A loose nut joins a garden hose to the tap. This piece holds the nut on the hose, seats its washer and leads the water into the tube. Datum: the front face of the sleeve it screws into.

- Sleeve: M20 x 1 internal thread, 0 to 11.5 mm behind the datum. Tightened to 15 N m, against a steel flange 18 mm across at 12.6 mm behind.
- Nut: surrounds the piece in front of the sleeve. The piece enters through its thread (24.6 mm clear) and catches a lip of 22.5 mm bore, whose front face is at 3.8 mm. The space in front of the lip is 5.5 mm long and also holds a rubber washer, 25 x 16 x 3 mm. The nut must turn freely with 0.2 to 1 mm of end play, and find its place again if it slips back with the washer missing.
- PVC tube, 12.7 x 9.5 mm, crimped in a 12.4 mm bore from 17 to 29 mm behind; squeeze 20 to 35%.
- 15 litres a minute; 34 bar, which loads the lip with 1,670 N; in use, a pull of 1,000 N plus 270 N from the water.
- 200,000 a year, for wet use.

The collar has to pass 24.6 mm and still catch a 22.5 mm lip. At 24.3 mm it overlaps by 0.9 mm a side, 66 mm² in all, so 1,670 N presses with 25 MPa. It is 2 mm thick, which leaves 5.5 - 2 - 3 = 0.5 mm of play. A 22.2 mm pilot behind it centres the nut, and a 30 degree cone leads the lip back up if it slips off.

The nut hides the outside, so there is nothing there for a spanner. A 14.1 mm hexagon socket, 5 mm deep, is broached into the mouth instead. The 14 mm bore under it gives room for the broach's chips and funnels the water into the 7.2 mm nipple. The socket's corners, 16.3 mm across, end blind outside this bore, so the drill goes in once more to cut the chips off.

The nipple is 18 mm long. Its four barbs of 10 mm leave 1.2 mm for the 1.6 mm tube wall, a squeeze of a quarter.

Round brass C360 bar is enough, as no outer flats are needed. The front is faced as the washer's seat.

The part in CadQuery (millimetres):

```python
"""Female body."""

import cadquery as cq
from math import cos, radians, tan

REAR_D = 20
REAR_LEAD = 0.7
SLOPE = tan(radians(30))  # of the cone behind the pilot
EDGE = 0.4
DRILL_POINT = 140
STEP_Z = -14.5
FIX_T = 1.5
SHELL_T = 0.4
TAIL_Z = STEP_Z + FIX_T + SHELL_T  # the body's shoulder; the steel flange and a washer lie between it and a step in the sleeve
BARBS, BARB_D, BARB_ROOT, BARB_PITCH, BARB_CONE, BARB_LAND = 4, 10, 9, 3.5, 2.2, 0.3
NIPPLE_L, STEM_D, WATER_D = 18, 9.6, 7.2
TIP_Z = TAIL_Z - NIPPLE_L
BARB_ZS = [TIP_Z + k * BARB_PITCH for k in range(BARBS)]
NUT_Z = 1.8
LIP_T = 2
COLLAR_D = 24.3
COLLAR_T = 2
PILOT_D = 22.2
PILOT_L = 1
SOCKET_AF, SOCKET_PLAY, SOCKET_L, SOCKET_BORE_L = 14, 0.1, 5, 15  # for the key that tightens the body
COLLAR_Z = NUT_Z + LIP_T
SEAL_Z, PILOT_Z = COLLAR_Z + COLLAR_T, COLLAR_Z - PILOT_L
CONE_Z = PILOT_Z - (PILOT_D - REAR_D) / 2 / SLOPE  # a cone leads the nut's lip onto the pilot


def section(points):
    """Half of a round shape from (diameter, z) points, to be revolved."""
    return cq.Workplane("XZ").polyline([(d / 2, z) for d, z in points]).close()


def drilled(d, top, depth):
    return section([(0, top), (d, top), (d, top - depth), (0, top - depth - d / 2 / tan(radians(DRILL_POINT / 2)))])


def tail():
    """Outline of the barbed nipple and the start of the rear thread, from the tip forward."""
    points = []
    for z in BARB_ZS:
        points += [(BARB_ROOT, z), (BARB_D, z + BARB_CONE), (BARB_D, z + BARB_CONE + BARB_LAND), (BARB_ROOT, z + BARB_CONE + BARB_LAND)]
    return points[:-1] + [(STEM_D, points[-1][1]), (STEM_D, TAIL_Z), (REAR_D - 2 * REAR_LEAD, TAIL_Z), (REAR_D, TAIL_Z + REAR_LEAD)]


body = section([(0, TIP_Z), *tail(), (REAR_D, CONE_Z), (PILOT_D, PILOT_Z), (PILOT_D, COLLAR_Z),
                (COLLAR_D, COLLAR_Z), (COLLAR_D, SEAL_Z - EDGE), (COLLAR_D - 2 * EDGE, SEAL_Z),
                (0, SEAL_Z)]).revolve(360, (0, 0, 0), (0, 1, 0))
for d, depth in ((SOCKET_AF, SOCKET_BORE_L), (WATER_D, SEAL_Z - TIP_Z)):
    body = body.cut(drilled(d, SEAL_Z, depth).revolve(360, (0, 0, 0), (0, 1, 0)))
socket = (
    cq.Workplane("XY", origin=(0, 0, SEAL_Z))
    .polygon(6, (SOCKET_AF + SOCKET_PLAY) / cos(radians(30)))
    .extrude(-SOCKET_L)
)

result = body.cut(socket)
```
